Please draw the spindle for a 12,000 rpm fan rotor that must run for five years. Heights are from the lower face of the lower bearing.

Two ball bearings of 3 mm bore sit at 0 to 4 and 20 to 24 mm. Their inner rings must slide on, because a spring sets the preload. The rotor's brass bush, bored 2.96 mm, is pressed on from 28 to 32.5 mm. A cover film lies at 33.5 mm and another at -2.8 mm; touch neither.

A DIN 6799 clip, size 1.9 and 0.5 mm thick, bears on the lower bearing at height 0. It takes the 4.2 N of the spring plus about 0.9 N of air thrust. Yearly need: 200,000.

One diameter serves both fits. At 2.99 mm the pin has 0.01 mm of play in the bearings and is 0.03 mm tight in the bush, so it can be ground centreless, without steps.

The material is stainless steel 420. It is turned and grooved from drawn bar, then hardened, so the sliding rings do not wear it.

The length is 34.3 mm. The top ends level with the bush and the bottom 1.8 mm below the bearing, which leaves 1 mm to each film.

The clip's groove is 1.9 mm in diameter and 0.55 mm wide, with its upper edge at the bearing's face. Below it 1.25 mm of shaft remains, end chamfer included, to carry the 5 N. Both ends have 0.2 mm chamfers to start the press fit and the bearings.

CAD program (OpenSCAD, mm):

```openscad
/*
Shaft, standing on its lower end: z = 0 lies 1.8 mm below the lower bearing's face.

The constants ending in _Z, and CUP_TOP, count from the fan's outlet face, 3 mm below the bearing's.
*/

$fn = 96;

SHAFT_D = 3;
TUBE_Z = 3;
TUBE_L = 24;
SHAFT_Z = 1.2;
SHAFT_PLAY = 0.01;
CHAMFER = 0.2;
GROOVE_D = 1.9;
GROOVE_W = 0.55;
SPRING_L = 4;
BUSH_H = 3;
LIP_H = 0.5;
CUP_T = 1;
SPRING_Z = TUBE_Z + TUBE_L;
BUSH_Z = SPRING_Z + SPRING_L;
CUP_TOP = BUSH_Z + BUSH_H + CUP_T;
SHAFT_L = CUP_TOP + LIP_H - SHAFT_Z;

module ring(outside, bore, height) {
    linear_extrude(height)
        difference() {
            circle(d = outside);
            circle(d = bore);
        }
}

module chamfered_rod(d, length, chamfer) {
    r = d / 2;
    rotate_extrude()
        polygon([
            [0, 0],
            [r - chamfer, 0],
            [r, chamfer],
            [r, length - chamfer],
            [r - chamfer, length],
            [0, length]
        ]);
}

module shaft() {
    difference() {
        chamfered_rod(SHAFT_D - SHAFT_PLAY, SHAFT_L, CHAMFER);
        translate([0, 0, TUBE_Z - SHAFT_Z - GROOVE_W])
            ring(2 * SHAFT_D, GROOVE_D, GROOVE_W);
    }
}

shaft();
```
